- Closes the top of a drone's folding propeller, keeps both blades on their hinge posts and steadies the posts' upper ends.
- Datum: the propeller's shaft axis.
- It rests on a middle boss 20 mm across and on two 6 mm posts at x = ±18, all of one height.
- M3 screws enter each post. Two more M3 screws, at y = ±6, pass down through the boss into the motor. The motor's shaft ends below the boss's top.
- The blade roots are 15 mm wide and turn under it. A spring washer on each, 11 mm across, presses up with 20 N.
- Each blade pulls outward with about 700 N at 7,000 rpm. Count on half of it reaching this part.
- It spins, so it must be light and symmetrical.
- 1,600 a year.

Everything it touches lies in one plane, so a flat piece is enough. It is laser-cut from 1.5 mm 6061-T6, which needs no further machining.

The outline is a slot shape 51 mm long and 15 mm wide, as wide as the blade roots, so it covers each spring washer fully. It swells to 20 mm over the boss, with 5 mm fillets between.

The blades' pull runs straight along it from post to post. The weakest section is at a post's screw hole: (15 - 3.4) x 1.5 = 17.4 mm². Half of 700 N there is 20 MPa.

All four holes are 3.4 mm. The middle stays solid because the shaft ends below. The shape is the same when turned half round, so it adds no imbalance of its own.

The model, in FreeCAD:

```python
"""Yoke cap."""

import FreeCAD as App
import Part
from FreeCAD import Vector

M3_CLEAR = 3.4
PROP_SCREW_Y = 6  # standard propeller seat: 2 x M3, 12 apart, round a 4 mm pilot
BLADE_PIVOT = 18
BLADE_ROOT_W = 15
YOKE_BOSS_D = 20
YOKE_CAP_T = 1.5
SIDES = (1, -1)


def yoke_blank(thickness):
    x, r = BLADE_PIVOT, BLADE_ROOT_W / 2
    slot = Part.Wire([
        Part.LineSegment(Vector(-x, -r, 0), Vector(x, -r, 0)).toShape(),
        Part.Arc(Vector(x, -r, 0), Vector(x + r, 0, 0), Vector(x, r, 0)).toShape(),
        Part.LineSegment(Vector(x, r, 0), Vector(-x, r, 0)).toShape(),
        Part.Arc(Vector(-x, r, 0), Vector(-x - r, 0, 0), Vector(-x, -r, 0)).toShape(),
    ])
    shape = Part.Face(slot).extrude(Vector(0, 0, thickness))
    shape = shape.fuse(Part.makeCylinder(YOKE_BOSS_D / 2, thickness)).removeSplitter()
    # upright edges where the boss meets the sides of the slot
    corners = [
        e for e in shape.Edges
        if abs(e.CenterOfMass.z - thickness / 2) < 1e-3
        and abs(e.CenterOfMass.x) < YOKE_BOSS_D / 2
        and abs(e.CenterOfMass.y) > 1
    ]
    return shape.makeFillet(5, corners)


cap = yoke_blank(YOKE_CAP_T)
holes = [
    Part.makeCylinder(M3_CLEAR / 2, YOKE_CAP_T + 2, Vector(x, y, -1))
    for s in SIDES
    for x, y in ((s * BLADE_PIVOT, 0), (0, s * PROP_SCREW_Y))
]
cap = cap.cut(holes)

result = cap
Part.show(result)
```
